- Raises a released centrifuge lid 5 mm and tells a switch when the lid is shut.
- Datum: the part's vertical axis and the bench top; rear is +y.
- Lid edge on the axis: height 38.7 shut, 43.7 raised.
- It passes a 2.8 mm hole in a floor 2.2 mm thick, whose underside is at height 35.7 on the axis and falls 17° to the front.
- Below stands a hollow post, top at height 22, with a 2.8 mm hole that is flared to 3.4 mm at its mouth, widens to 3.6 mm inside and is open at the bottom.
- A spring on the post, outside 4.8 and bore 4.0 mm, pushes up with 1.6 N raised and 3.1 N shut. It is 10.9 mm long when raised.
- Switch lever: 3.6 mm wide, its free tip at y 11.6, height 42.1; press it down 5 mm. A fixed slot about 4 mm wide guides whatever reaches it.
- Drips come through the floor's hole and must not run to the switch.
- 30,000 a year.

One acetal piece raises the lid and works the switch, so there is no linkage to set. But the lid only presses it down; the spring has to bring it back. If a dried spill holds the pin or the spring breaks, the switch can go on reading shut with the lid open, and the rotor can run. The lid then no longer rises when released: the instructions must tell the user to unplug the centrifuge at that sign. Acetal slides dry in both holes.

A 2.4 mm pin runs in the 2.8 mm holes, with a tail 20 mm long that stays in the post over the whole travel. A 4.8 mm flange takes the spring and meets the floor's underside as the upper stop. Below it, a 3.6 mm shank inside the spring lands on the post after 5.4 mm. The lid's sloping edge meets the front of the tip, not its middle, and so asks 5.2 mm. That leaves 0.2 mm, which the spread of four mouldings can use up; the lid would then bottom on the shank before it is shut. Before the part is made, the tip's rounding must grow from 0.6 to 1.2 mm, a full dome: the lid then asks 5.05 mm, and 0.35 mm is left.

The arm is 3 mm wide. It rises from the flange and steps up to a pad 7.2 mm above it, which presses the lever's tip from above. Because it climbs toward the switch, drips run back to the post and out through it.

It is moulded in two plates parted along its length, so pin, flange and arm need no slides.

CAD program (OpenSCAD, mm):

```openscad
// Lifter. z = 0 is the flange's top, 34.9 mm above the bench when raised. Its shank ends its travel on the base's post. The arm climbs to the switch, so that drips run back to the post.

$fn = 96;

WALL = 2.2;
TROUGH_GAP = 0.8;
LIP_OUT = 74;
LIP_Z = 35.5;
LIP_SLOPE = 17;
LIFTER_Y = -63.6;
LIFT = 5;
LIFTER_SPARE = 0.4;
LIFTER_D = 2.4;
LIFTER_SHANK = 3.6;
LIFTER_TAIL = 20;
FLANGE_D = 4.8;
FLANGE_T = 2;
ARM_W = 3;
ARM_T = 2;
ARM_STEP = 7;
ARM_L = 15.5;
WELL_Z = 22;
BOARD_Z = 23.4;
BOARD_T = 1.6;
LEVER_Z = 10.5;
LEVER_L = 30;
LEVER_LIFT = 12.5;
LEVER_T = 0.3;
LIFTER_TIP = LIP_Z + (LIFTER_Y + LIP_OUT) * tan(LIP_SLOPE) + LIFT;
LIFTER_Z = LIFTER_TIP - LIFT - TROUGH_GAP - WALL - FLANGE_D / 2 * tan(LIP_SLOPE);  // its flange meets the trough's floor
LIFTER_SPRING_L = LIFTER_Z - FLANGE_T - WELL_Z;
LEVER_TOP = BOARD_Z + BOARD_T + LEVER_Z + LEVER_L * sin(LEVER_LIFT) + LEVER_T / 2;

// A profile turned about z.
module turned(points) {
    rotate_extrude() polygon(points);
}

// A side view, extruded along x.
module across(width, points) {
    rotate([90, 0, 90])
        linear_extrude(height = width, center = true)
            polygon(points);
}

pin = LIFTER_D / 2;
tip = LIFTER_TIP - LIFTER_Z;
tip_r = 0.6;
shank = LIFT + LIFTER_SPARE - LIFTER_SPRING_L - FLANGE_T;
pad = LEVER_TOP - LIFTER_Z;
flange = FLANGE_D / 2;
climb = (ARM_STEP - FLANGE_D / 2) * tan(LIP_SLOPE);

union() {
    turned([
        [0, -LIFTER_TAIL], [0.4, -LIFTER_TAIL], [pin, 2 - LIFTER_TAIL], [pin, shank],
        [LIFTER_SHANK / 2, shank], [LIFTER_SHANK / 2, -FLANGE_T],
        [flange, -FLANGE_T], [flange, 0], [pin, 0],
        for (a = [0:5:90]) [pin - tip_r + tip_r * cos(a), tip - tip_r + tip_r * sin(a)],  // rounded tip
        [0, tip]
    ]);
    across(ARM_W, [
        [0, -FLANGE_T], [flange + 0.5, -FLANGE_T], [ARM_STEP + ARM_T, climb - 1.5],
        [ARM_STEP + ARM_T, pad], [ARM_L, pad], [ARM_L, pad + ARM_T],
        [ARM_STEP, pad + ARM_T], [ARM_STEP, climb], [flange, 0], [0, 0]
    ]);
}
```
